A small bracket stands on the 4.8 mm plastic skin of an ROV's deck, with rigid foam beneath the skin. Its two M4 screws are 16 mm apart and reach 9 mm below the skin's inner face. Design the part under the skin that receives these screws and spreads their pull, which comes from a 100 N knock in any direction, 32 mm above the deck. Once the deck is closed nobody can reach it again, and the deck around it floods with sea water. One goes in each vehicle, 24 a year.

Foam can't hold a thread and thin plastic would tear, so the screws need metal behind the skin that stays put by itself. A plate bonded between skin and foam does that.

It is cut from 9.53 mm 6061-T6 plate and anodised. The two M4 threads go right through, so the screws engage 9 mm, more than twice their diameter, and end just short of the far face instead of digging into the foam. A sideways knock levers with 100 x 32 = 3,200 N mm, or 200 N on one screw at 16 mm spacing.

The outline is 30 x 46 mm, longer in the direction of the screws. Its 1,300 mm² spread a straight pull of 100 N at 0.08 MPa over the skin. The corners are rounded at 8 mm, so a router can cut the matching pocket in the foam.

CAD program (OpenSCAD, mm):

```openscad
// Bracket plate.

$fn = 96;

SIDES = [-1, 1];  // port, starboard
HARD_T = 9.53;
BRACKET_POINT = [30, 46];
CORNER_R = 8;
TAP_D = 4;  // M4, tapped through
BOLT_Y = 8;
eps = 0.01;

module plate() {
    difference() {
        linear_extrude(HARD_T)
            offset(r = CORNER_R)
                offset(delta = -CORNER_R)
                    square(BRACKET_POINT, center = true);

        for (side = SIDES)
            translate([0, side * BOLT_Y, -eps])
                cylinder(d = TAP_D, h = HARD_T + 2 * eps);
    }
}

plate();
```
